One part for two places on a moving gimbal; it carries a motor drive board in each.

- Board: 44 x 44 mm, four M3 holes on a 37 mm square, held from its free side. Air must reach its back. Its screws may get to about 77 °C.
- Place A, which it should also stiffen: two 6 mm bars meet at a right angle with their top edges level. Measured from the outer corner, where their outer faces meet (one bar runs 1 mm past it), each has an M3 thread in its edge, 21 mm along and 3 mm in. The board hangs below, inside the corner. A turning table begins 70 mm from the corner, measured along one of the bars.
- Place B: the side of a 6 mm plate bar, 18 mm deep, with two M3 clearance holes 18 mm apart.
- Accelerations stay below 2 g.
- 20 a year.

At twenty a year, with bosses and slots but hardly any load, printing is the plain choice. The warm screws pick the plastic: PETG softens near 80 °C, so the tray is ASA.

It is a 52 mm square plate, 3 mm thick. Two strips reach over the bars for 26 mm, each with a 3.4 mm hole, and tie the corner together. Beyond the strips the plate keeps 0.5 mm inside the bars.

Four bosses, 5 mm high, hold the board off the plate. Each has a 4 mm hole for a heat-set M3 insert, because board screws would soon strip threads in plastic.

Three slots, 22 x 3.4 mm, let air to the back of the board. The middle one does a second job: it takes the two M3 bolts, 18 mm apart, at place B. There the bar shuts it, and most of one beside it, but air still comes in through the open 5 mm gap between board and plate. So one print serves both places.

The model, in CadQuery:

```python
"""Corner tray. Stiffens the corner of two bars and carries a drive board under it."""

import math
import cadquery as cq

BAR = 6
CLEAR = {2.5: 2.9, 3: 3.4, 4: 4.5, 5: 5.5, 6: 6.6}  # clearance holes
TRAY, TRAY_T, TRAY_LAP, TRAY_SCREW, TRAY_BOSS_D, TRAY_BOSS_H = 52, 3, 26, 21, 8, 5
TRAY_CLEAR = BAR + 0.5  # beyond its strips the tray keeps inside the bars
TRAY_MID, VENT_L, VENT_STEP = 29, 22, 10  # the board's place and the slots over it
INSERT_D, INSERT_L = 4, 5  # heat-set insert M3
DRIVE_HOLES = 37


def polar(radius, *angles):
    return [(radius * math.cos(math.radians(a)), radius * math.sin(math.radians(a))) for a in angles]


def rounded(edge):
    c = edge.Center()
    return max(c.x, c.y) > TRAY - 1 or c.x + c.y < 1


BOARD_HOLES = polar(DRIVE_HOLES / math.sqrt(2), 45, 135, 225, 315)
GUSSET_HOLES = [(BAR / 2, TRAY_SCREW), (TRAY_SCREW, BAR / 2)]

bosses = [(TRAY_MID + x, TRAY_MID + y) for x, y in BOARD_HOLES]
vents = [(TRAY_MID, TRAY_MID + i * VENT_STEP) for i in (-1, 0, 1)]
tray = (
    cq.Workplane("XY")
    .polyline([(0, 0), (TRAY_LAP, 0), (TRAY_LAP, TRAY_CLEAR), (TRAY, TRAY_CLEAR), (TRAY, TRAY), (TRAY_CLEAR, TRAY), (TRAY_CLEAR, TRAY_LAP), (0, TRAY_LAP)])
    .close()
    .extrude(TRAY_T)
    .edges("|Z")
    .filter(rounded)
    .fillet(3)
    .pushPoints(GUSSET_HOLES)
    .circle(CLEAR[3] / 2)
    .cutBlind(TRAY_T)
    .pushPoints(vents)
    .slot2D(VENT_L, CLEAR[3])
    .cutBlind(TRAY_T)
    .pushPoints(bosses)
    .circle(TRAY_BOSS_D / 2 - 0.1)
    .extrude(-TRAY_BOSS_H)
    .copyWorkplane(cq.Workplane("XY", origin=(0, 0, -TRAY_BOSS_H)))
    .pushPoints(bosses)
    .circle(INSERT_D / 2)
    .cutBlind(INSERT_L + 1)
)

result = tray
```
